The stiff right socket of an above-knee prosthesis ends in a polypropylene neck, and this part fills that neck and passes up to 130 N m of bending, and a proof load of 4,130 N along the leg, to a metal adapter below. From the adapter's face at z = 0, the neck's inside measures 63.6 mm across, then 69 at z = 11 (bulging outward on a 55 mm radius) and 70 at z = 14.5; four M6 screws in 10 mm sleeves, 16 mm long, stand on a 36 mm square in line with the walking direction and also pass a 1.5 mm liner floor that lies on the part, up to an aluminium plate that takes the screws. At full knee bend a damper comes up behind, so nothing may lie below the plane that rises from 26 mm behind the axis at z = 0 to 60 mm behind at z = 31. Sweat reaches it, and 2,000 are needed a year.

The part has to become one with a polypropylene neck, so it is polypropylene too and can be fused to it with a heated tool. It is turned from rod, with its rim following the neck's wall over the whole height, so all of the rim that the rear cut leaves is weld. The sleeves less the liner's floor leave 14.5 mm for that height.

A moment of 130 N m on a ring about 67 mm across and 14.5 high gives roughly 2.5 MPa of mean shear at the most loaded side, before the rear cut. The 4,130 N along the leg, on the same 3,050 mm², add 1.4 MPa, which makes 3.9. The cut takes half the weld's height at the middle of the back, and raises the shear there to nearly 5 MPa if both loads peak together. The weld still needs a test.

Four 10.1 mm holes pass the sleeves freely. Screw preload then runs through metal, and the plastic can't creep away under it. The sloping cut at the rear clears the damper. It leaves about 3 mm between the rear holes and its edge on the lower face.

The part in FreeCAD (millimetres):

```python
"""Right anchor. Fills the socket's neck, is welded to it, and carries the trade four-hole face"""

import math

import FreeCAD as App
import Part
from FreeCAD import Vector

SIDES = (-1, 1)
FOUR_HOLE = 36
SPACER_HOLE = 10.1
FLEXION_FLAT = ((26, 0), (26, -5), (60, -5), (60, 31))  # clears the damper when the knee is fully bent and aligned back
SOCKET_FLOOR = 14.5  # height of the anchor, whose whole rim lies on the neck's wall and is fused to it with a heated tool
ANCHOR = ((63.6, 0), (69, 11, -55), (70, SOCKET_FLOOR))


def grid(w, h):
    return [(i * w / 2, j * h / 2) for i in SIDES for j in SIDES]


X = Vector(1, 0, 0)
Z = Vector(0, 0, 1)


def turned(profile):
    """Revolves (diameter, z) points about Z; a third number is the radius of the arc that leads to the point."""
    points = [(0, profile[0][1]), *profile, (0, profile[-1][1]), (0, profile[0][1])]
    edges = []
    for a, b in zip(points, points[1:]):
        start, end = Vector(a[0] / 2, 0, a[1]), Vector(b[0] / 2, 0, b[1])
        if len(b) > 2:
            chord = end - start
            sagitta = abs(b[2]) - math.sqrt(b[2] ** 2 - (chord.Length / 2) ** 2)
            bulge = Vector(-chord.z, 0, chord.x) * (math.copysign(sagitta, b[2]) / chord.Length)
            edges.append(Part.Arc(start, (start + end) * 0.5 + bulge, end).toShape())
        else:
            edges.append(Part.LineSegment(start, end).toShape())
    return Part.Face(Part.Wire(edges)).revolve(Vector(0, 0, 0), Z, 360)


def across(corners, half=120):
    """Extrudes a side view to both sides."""
    points = [Vector(-half, y, z) for y, z in corners]
    return Part.Face(Part.makePolygon(points + points[:1])).extrude(X * (2 * half))


def spacer_holes(depth):
    return [Part.makeCylinder(SPACER_HOLE / 2, depth + 1, Vector(x, y, 0), Z) for x, y in grid(FOUR_HOLE, FOUR_HOLE)]


anchor = turned(ANCHOR)
anchor = anchor.cut(across(FLEXION_FLAT))
for hole in spacer_holes(SOCKET_FLOOR):
    anchor = anchor.cut(hole)

result = anchor
Part.show(result)
```
